Please design the plate on which our robot's pedestal stands. A square steel tube, 120 mm outside with a 6 mm wall, is welded upright on its centre and carries another plate at the top. Four upright ribs, 10 mm thick, are welded on as well. They run out along the plate's two centre lines to 165 mm from the middle.

Four M20 floor anchors, with 37 mm washers, stand on a 300 mm square about the same centre. The arm can tip the plate with 2.1 kN m in any direction, and any give here is multiplied at the tool, 1.4 m out. The plate may be up to 420 mm square. It is painted with the pedestal, in a shop at 0 to 45 °C, and people will handle its edges. We need 1,500 a year.

Tipping about the far edge, two anchors share 2.1 kN m / 0.335 m = 6.3 kN. Stiffness sets the thickness. Counting no ribs, and only a strip as wide as the tube, that pull lifts a 20 mm plate by about 0.09 mm over the 90 mm from tube to anchors. On the other side the floor's push at the edge bends it by another 0.24 mm over 125 mm. Together that is 0.33 mm in 335 mm, or 1.4 mm at the tool. The ribs end 20 mm from the edge, and take away most of the far side's share. At 10 mm thick the plate would give eight times as much, and the tool would show it. Stress in that strip at the tube is about 71 MPa on the anchors' side, and 98 MPa on the other, where the floor pushes up at the edge, 125 mm from the tube. So S235 is enough, and it welds well.

The plate is laser-cut, 370 mm square with 8 mm corners. That leaves 35 mm from each anchor's centre to the edge, room for the 37 mm washers. The anchor holes are 22 mm. A 30 mm hole in the middle vents the tube. Two 6.6 mm holes, 55 mm from the centre on a diagonal, hold the plate on the mill while its edges are broken. They lie inside the tube and disappear once it is welded on.

CAD program (CadQuery, mm):

```python
"""Floor plate."""

import cadquery as cq

PEDESTAL_PLATE = 20
FLOOR_PLATE = 370
ANCHOR_SQUARE, ANCHOR_HOLE, VENT_HOLE = 300, 22, 30
CLAMP_CIRCLE, CLAMP_HOLE = 110, 6.6  # hold each plate on the mill; they lie inside the column

result = (
    cq.Workplane("XY")
    .rect(FLOOR_PLATE, FLOOR_PLATE)
    .extrude(PEDESTAL_PLATE)
    .edges("|Z")
    .fillet(8)
    .cut(cq.Workplane("XY").circle(VENT_HOLE / 2).extrude(PEDESTAL_PLATE))
    .cut(
        cq.Workplane("XY")
        .rarray(ANCHOR_SQUARE, ANCHOR_SQUARE, 2, 2)
        .circle(ANCHOR_HOLE / 2)
        .extrude(PEDESTAL_PLATE)
    )
    .cut(
        cq.Workplane("XY")
        .polarArray(CLAMP_CIRCLE / 2, 45, 360, 2)
        .circle(CLAMP_HOLE / 2)
        .extrude(PEDESTAL_PLATE)
    )
)
```
